Three identical intermediate gears link a toy motor to a wheel axle, and I want one design for all of them. The whole train should reduce about 50:1 in four equal stages.

All shafts stand 11 mm apart. The motor's pinion has 12 teeth and the axle's gear 32, module 0.5, with profile shifts of +0.25 and −0.25. Each of your gears turns on a fixed 2 mm steel pin, between two 4.4 mm bosses that stand 5.65 mm apart.

Measured from the lower boss, the motor's pinion spans 0.2 to 4.1 mm on the first shaft, and the axle's gear 2.8 to 5.5 mm on the last. Each following shaft's bosses sit 1.95 mm higher than those before.

The first gear runs at about 2,850 rpm. A clutch limits the axle to 0.05 N m. Greased, indoors. Six per robot: 600,000 a year.

Four equal stages of 50:1 ask about 2.66 each. With 11 mm centres and module 0.5 a pair has 44 teeth, so 32 and 12 give 2.67. Every piece is a 32-tooth gear with a 12-tooth pinion on it.

Twelve teeth would be undercut, so the pinion is shifted by +0.25 and the gear by −0.25, which keeps the centres at 11 mm. The gear is 1.7 mm wide. With the 1.95 mm step this leaves 0.25 mm between neighbours. The pinion runs on for 3.5 mm, long enough to meet either the next gear or the wider one on the axle. There it carries 50 / 8 = 6 N.

Moulded acetal runs quietly on a steel pin, here in a 2.15 mm bore, with 1.4 mm left under the pinion's teeth. Only the small hub ends touch the bosses. A ring sunk 0.3 mm in the gear's face takes the gate, so its mark cannot rub on the next gear.

The part in CadQuery (millimetres):

```python
"""Cluster gear."""

import math
import cadquery as cq

GEAR_PLAY = 0.15
LEAD_IN = 0.3
PIN_D = 2
MODULE, SHIFT, BACKLASH, PINION_TEETH, GEAR_TEETH = 0.5, 0.25, 0.08, 12, 32
GEAR_W = 1.7
GEAR_STEP = 1.95
GEAR_HUB_D = 4.4
CLUSTER_LONG = 5.45
GEAR_FACE = 0.12
WEB_SUNK = 0.3
WEB_DS = (8.2, 12.6)


def gear_outline(teeth, shift):
    """Involute teeth of 20 degrees, the first on +X."""
    pitch, angle = MODULE * teeth / 2, math.radians(20)
    base, root, tip = pitch * math.cos(angle), pitch - MODULE * (1.25 - shift), pitch + MODULE * (1 + shift)

    def involute(r):
        a = math.acos(min(base / r, 1))
        return math.tan(a) - a

    def half(r):
        thick = MODULE * (math.pi / 2 + 2 * shift * math.tan(angle)) - BACKLASH / 2
        return thick / (2 * pitch) + involute(pitch) - involute(r)

    def at(r, way, turn):
        return (r * math.cos(turn + way * half(r)), r * math.sin(turn + way * half(r)))

    start = max(base, root)
    middle_r = (start + tip) / 2
    outline = cq.Workplane("XY", origin=(0, 0, GEAR_FACE)).moveTo(*at(root, -1, 0))
    for k in range(teeth):
        turn = math.tau * k / teeth
        if k:
            outline = outline.lineTo(*at(root, -1, turn))
        outline = (
            outline.lineTo(*at(start, -1, turn))
            .threePointArc(at(middle_r, -1, turn), at(tip, -1, turn))
            .lineTo(*at(tip, 1, turn))
            .threePointArc(at(middle_r, 1, turn), at(start, 1, turn))
            .lineTo(*at(root, 1, turn))
        )
    return outline.close()


def sunk_web(floor, out):
    """A ring sunk in a gear's face, so that the gate's mark clears the next gear."""
    inner, outer = WEB_DS[0] / 2, WEB_DS[1] / 2
    widen = abs(out - floor) * math.tan(math.radians(10))
    return (
        cq.Workplane("XZ")
        .polyline([(inner, floor), (outer, floor), (outer + widen, out), (inner - widen, out)])
        .close()
        .revolve(360, (0, 0, 0), (0, 1, 0))
    )


gear = (
    gear_outline(GEAR_TEETH, -SHIFT)
    .extrude(GEAR_W)
    .cut(sunk_web(GEAR_FACE + WEB_SUNK, 0))
    .cut(sunk_web(GEAR_FACE + GEAR_W - WEB_SUNK, GEAR_STEP))
    .union(cq.Workplane("XY").circle(GEAR_HUB_D / 2).extrude(CLUSTER_LONG))
    .union(gear_outline(PINION_TEETH, SHIFT).extrude(CLUSTER_LONG - 2 * GEAR_FACE))
)

# The bore of the hub, chamfered at both ends.
gear = (
    gear.cut(cq.Workplane("XY").circle((PIN_D + GEAR_PLAY) / 2).extrude(CLUSTER_LONG))
    .faces("<Z or >Z")
    .edges(cq.selectors.RadiusNthSelector(0))
    .chamfer(LEAD_IN)
)

result = gear
```
